Two heavy hoses slide over a short upright plate on a robot's stand. Please design the piece that stiffens this upright.

The upright is 12 mm mild steel, 404 mm wide and 84 mm high, and stands on a level ledge of the same plate. Measure from the corner where its outer face meets the ledge, with x = 0 in the middle. The ledge runs 98 mm out from that face. Two M12 nuts sit on the face at x = ±162, 41 mm up, and a spanner must reach them.

A snagged hose can push the upright either way with 300 N, 60 mm above the ledge. The booth is hosed down, and the stand is painted after it is built. We need 300 a year.

The push makes a moment of 300 × 60 = 18 N m at the ledge. A brace that meets the upright about 34 mm up must hold 18/0.034 = 530 N if it takes everything.

One strip of 4 mm S235, laser-cut and bent once, does this. Its flat top runs out from the upright, and its leg slopes down at 70° to the ledge. With the two plates it forms a closed triangle-like box, which separate ribs would not. Bending at the fold is 530 × 32/(220 × 4²/6) = 29 MPa, far below yield.

It is 220 mm long and centred, so about 40 mm stays free between each end and the nearer nut. It reaches 37 mm out, well within the ledge. The inside bend radius equals the thickness. Fillet welds join it to both plates, which are the same kind of steel.

The model, in build123d:

```python
"""Gusset. A bent strip along x: the underside of its flat top is z = 0, 32 mm above the ledge, and its leg slopes down toward -y. The upright's outer face is y = 0."""

import math
from functools import cache
from build123d import *

THREAD = {3: (0.5, 3.4, 5.5), 4: (0.7, 4.5, 7), 5: (0.8, 5.5, 8.5), 6: (1, 6.6, 10), 8: (1.25, 9, 13), 10: (1.5, 11, 16), 12: (1.75, 13.5, 18), 16: (2, 18, 24)}
FINE_PITCH = 1
DRILL_POINT, DOT_POINT = 140, 118
LEAD_IN = 0.5


def cos(a):
    return math.cos(math.radians(a))


def sin(a):
    return math.sin(math.radians(a))


def tan(a):
    return math.tan(math.radians(a))


def frame(origin, z, x):
    return Plane(origin, x_dir=x, z_dir=z).location


def ahead(x):
    """A face that looks along +x; its coordinates are y and z."""
    return frame((x, 0, 0), (1, 0, 0), (0, 1, 0))


def thread_pitch(kind, d):
    return FINE_PITCH if kind == "fine" else THREAD[d][0]


def hole_section(kind, d, depth):
    """Half the section of one hole, from its mouth down."""
    point = tan(90 - (DOT_POINT if kind == "dot" else DRILL_POINT) / 2)
    if kind in ("tap", "fine"):
        pitch = thread_pitch(kind, d)
        core, drilled = round(d - pitch + 0.01, 1) / 2, depth + 3 * pitch
        return [(0, 0), (d / 2, 0), (d / 2, -depth), (core, -depth), (core, -drilled), (0, -drilled - core * point)]
    if kind in ("drill", "ream", "dot"):
        return [(0, 0), (d / 2, 0), (d / 2, -depth), (0, -depth - d / 2 * point)]
    if kind == "spot":  # the cutter also clears a wall or fillet that rises beside the mouth
        return ring(0, d / 2, -depth, d)
    r, head = THREAD[d][1] / 2, THREAD[d][2] / 2 + 0.75
    mouth = {"clear": [(r, 0)], "sunk": [(head, 0), (head, -sunk(d)), (r, -sunk(d))], "countersunk": [(1.12 * d, 0), (r, r - 1.12 * d)]}[kind]
    return [(0, 0), *mouth, (r, -depth), (0, -depth)]


def sunk(d):
    return d + 0.4


def half_section(points):
    """A sketch in the XZ plane through (r, z); a third number is the radius of the arc that ends there."""
    with BuildSketch(Plane.XZ) as sketch:
        with BuildLine():
            for a, b in zip(points, points[1:] + points[:1]):
                RadiusArc(a[:2], b[:2], b[2]) if len(b) > 2 else Line(a[:2], b[:2])
        make_face()
    return sketch.sketch


def ring(bore, outside, z0, z1):
    return [(bore, z0), (outside, z0), (outside, z1), (bore, z1)]


def outline(points, r=0, face=Location()):
    """A polygon on a face with rounded corners; a third number is that corner's own radius."""
    with BuildSketch(Plane(face)) as sketch:
        Polygon(*(p[:2] for p in points), align=None)
        for p in points:
            if radius := p[2] if len(p) > 2 else r:
                fillet(sketch.vertices().sort_by_distance(p[:2])[0], radius)
    return sketch.sketch


def disc(r, face=Location(), centre=(0, 0)):
    with BuildSketch(Plane(face)) as sketch:
        with Locations(centre):
            Circle(r)
    return sketch.sketch


@cache
def hole_shape(kind, d, depth):
    with BuildPart() as hole:
        revolve(half_section(hole_section(kind, d, depth)), Axis.Z)
        if kind == "countersunk":
            extrude(disc(1.12 * d), LEAD_IN)
    return hole.part


def drill(*patterns):
    """Cuts the holes in the part that is being built."""
    for holes in (p for p in patterns if p.at):
        with Locations(*holes.at):
            add(hole_shape(*holes[:3]), mode=Mode.SUBTRACT)


def plate(sketch, thickness, *patterns):
    with BuildPart() as part:
        extrude(sketch, thickness)
        drill(*patterns)
    return part.part


GUSSET_HALF, GUSSET_HEIGHT, GUSSET_TOP, GUSSET_T, GUSSET_ANGLE = 110, 36, 22, 4, 70
GUSSET_LEG = (GUSSET_HEIGHT - GUSSET_T) / sin(GUSSET_ANGLE)  # inside, from the corner to the ledge

t, a = GUSSET_T, GUSSET_ANGLE
toe = (-GUSSET_TOP - GUSSET_LEG * cos(a), -GUSSET_LEG * sin(a))
section = [(0, 0), (-GUSSET_TOP, 0, t), toe, (toe[0] - t * sin(a), toe[1] + t * cos(a)), (-GUSSET_TOP - t * tan(a / 2), t, 2 * t), (0, t)]

result = plate(outline(section, face=ahead(-GUSSET_HALF)), 2 * GUSSET_HALF)
```
